- Holds a spray tip on a drone's nozzle. The farmer changes tips by hand, in gloves.
- Datum: the end face of the nozzle's spigot; z along the spray.
- Spigot: 16 mm across, with two opposite round lugs, 5.2 mm thick, reaching a radius of 12.6 mm, centred at z = -6.6.
- Rubber seal: 16 x 10 x 4 mm, pressed to 3.5 mm between spigot and tip; it pushes back with about 70 N.
- ISO tip: flange 15 mm across and 2.8 thick, then a body 11 mm across and 8 long, with flats 8 mm apart. The spray slit is parallel to the flats.
- Shut, the fan must lie 15 degrees off the line through the lugs, the same way every time.
- Pressure: up to 5.5 bar, with vibration.
- Pesticides, fertiliser, sun.
- 6,400 a year.

Gloves call for a quarter turn, so the cap is a bayonet. Acetal slides well on the lugs and stands the chemicals. It is injection-moulded.

Pressure on the 16 mm seal adds 0.55 x 201 = 110 N to its 70 N, so each lug takes 90 N. The round lug lies only 0.2 mm deep in its notch, so it bears on about 2 x 2.3 = 4.6 mm² of ledge. That is 20 MPa, under a third of acetal's yield strength of about 65 MPa. Each ledge has a ramp, a shallow notch and a stop. The seal's spring keeps the lug in the notch against vibration.

An inner ring with about 0.24 mm of play a side guides the spigot. The 2.3 mm floor has an 8.2 mm slot for the tip's flats, turned so that the stop always leaves the fan 15 degrees off the lugs.

Two windows over the ledges let the mould form them without slides. Their flanks lean 3 degrees where its halves shut. Two wings reach out to a radius of 21 mm for the fingers.

CAD program (CadQuery, mm):

```python
"""Nozzle cap. z = 0 is the floor that bears on the tip's flange; the spray leaves toward +z."""

import math
import cadquery as cq

SHUT_OFF = 3  # the lean of faces on which one half of a mould shuts on the other


def sin(angle):
    return math.sin(math.radians(angle))


def cos(angle):
    return math.cos(math.radians(angle))


def tan(angle):
    return math.tan(math.radians(angle))


def ring_of(radius, angles):
    return [(radius * cos(a), radius * sin(a)) for a in angles]


def turned(points, plane="XZ"):
    """A round piece from its half section (r, z)."""
    return cq.Workplane(plane).polyline(points).close().revolve(360, (0, 0, 0), (0, 1, 0))


BRANCH_D = 16
SEAL_ROOM = 3.5
TIP_FLANGE, TIP_FLATS = 2.8, 8  # ISO 8169 tip; its flats lie in the cap's slot
LUG_D, LUG_REACH, LUG_BACK, MOUTH_BACK, LEDGE_R = 5.2, 12.6, 6.6, 11.5, 10.3
LEDGE_HALF, LEDGE_HUMP, LEDGE_DROP = 5, 0.2, 0.55
WINDOW_R, WINDOW_KNEE = 9.5, -2.7  # the windows over the ledges reach in to the ring that guides the spigot, from its rim on
CAP_TURN, CAP_FLOOR = 55, 2.3
FAN_SKEW = 15  # the shut cap holds the fan so far off the line through the lugs


def in_cap(piece):
    """Place a piece of the bayonet, whose spigot ends on z = 0 and points to +z."""
    return piece.rotate((0, 0, 0), (0, 0, 1), -CAP_TURN).translate((0, 0, -SEAL_ROOM - TIP_FLANGE))


def bayonet_lug(play=0):
    """The spigot ends on z = 0 and points to +z."""
    length = LUG_REACH + 4 * play - 6.5
    return (
        cq.Workplane("YZ", origin=(6.5, 0, -LUG_BACK))
        .circle((LUG_D + play) / 2)
        .extrude(length, taper=0.6)
    )


def bayonet_ledges():
    """Each has a ramp, a notch that the seal's spring keeps the lug in, and a stop."""
    seat, r, half = -LUG_BACK - LUG_D / 2, LUG_D / 2, LEDGE_HALF
    ledge = (
        cq.Workplane("YZ", origin=(LEDGE_R, 0, 0))
        .polyline([
            (-half, -MOUTH_BACK), (half, -MOUTH_BACK), (half - 0.2, -LUG_BACK), (r + 0.3, -LUG_BACK),
            (r + 0.1, seat + LEDGE_HUMP), (-1.6, seat + LEDGE_HUMP), (-half, seat - LEDGE_DROP),
        ])
        .close()
        .extrude(3.6)
        .cut(bayonet_lug(0.1))
    )
    return ledge.union(ledge.rotate((0, 0, 0), (0, 0, 1), 180))


def bayonet_windows():
    """The mould reaches the ledges through these; their flanks and inner sides lean where its halves shut on each other."""
    tip, y, reach = 0.8 - MOUTH_BACK, LEDGE_HALF + 0.05, LUG_REACH + 0.75
    section = [
        (WINDOW_R + (WINDOW_KNEE - tip) * tan(SHUT_OFF), tip), (reach, tip), (reach + 0.25, 13),
        (WINDOW_R - 0.2, 13), (WINDOW_R, WINDOW_KNEE),
    ]
    top = y + (13 - tip) * tan(SHUT_OFF)
    flanks = (
        cq.Workplane("YZ")
        .polyline([(-y, tip), (y, tip), (top, 13), (-top, 13)])
        .close()
        .extrude(15, both=True)
    )
    return turned(section, "YZ").intersect(flanks)


mouth = -SEAL_ROOM - TIP_FLANGE - MOUTH_BACK


def cap_room():
    b, reach = BRANCH_D / 2, LUG_REACH + 0.4
    slot = (
        cq.Workplane("XY")
        .circle(11.2 / 2)
        .extrude(CAP_FLOOR)
        .intersect(cq.Workplane("XY").rect(TIP_FLATS + 0.2, 12).extrude(CAP_FLOOR))
        .rotate((0, 0, 0), (0, 0, 1), FAN_SKEW - 90 - CAP_TURN)
    )
    room = turned([
        (0, 0), (b + 0.15, 0), (b + 0.25, -9), (b + 1.6, -9), (b + 1.8, 0),
        (reach, 0), (reach + 0.25, mouth), (0, mouth),
    ])
    return room.union(slot)


wings = (
    cq.Workplane("XY", origin=(0, 0, mouth))
    .sketch()
    .rect(42, 3.4)
    .vertices()
    .fillet(1.2)
    .finalize()
    .extrude(-3 - mouth, taper=1.5)
)
pegs = (
    cq.Workplane("XY", origin=(0, 0, mouth))
    .pushPoints(ring_of(15.3, (60, 90, 120, 240, 270, 300)))
    .circle(2.4 / 2)
    .extrude(-2 - mouth, taper=1)
)

cap = (
    turned([(0, mouth), (15.5, mouth), (15.1, CAP_FLOOR), (0, CAP_FLOOR)])
    .faces(">Z")
    .edges()
    .fillet(1.2)
    .union(wings)
    .union(pegs)
    .cut(cap_room())
    .cut(in_cap(bayonet_windows()))
    .union(in_cap(bayonet_ledges()))
)

result = cap
```
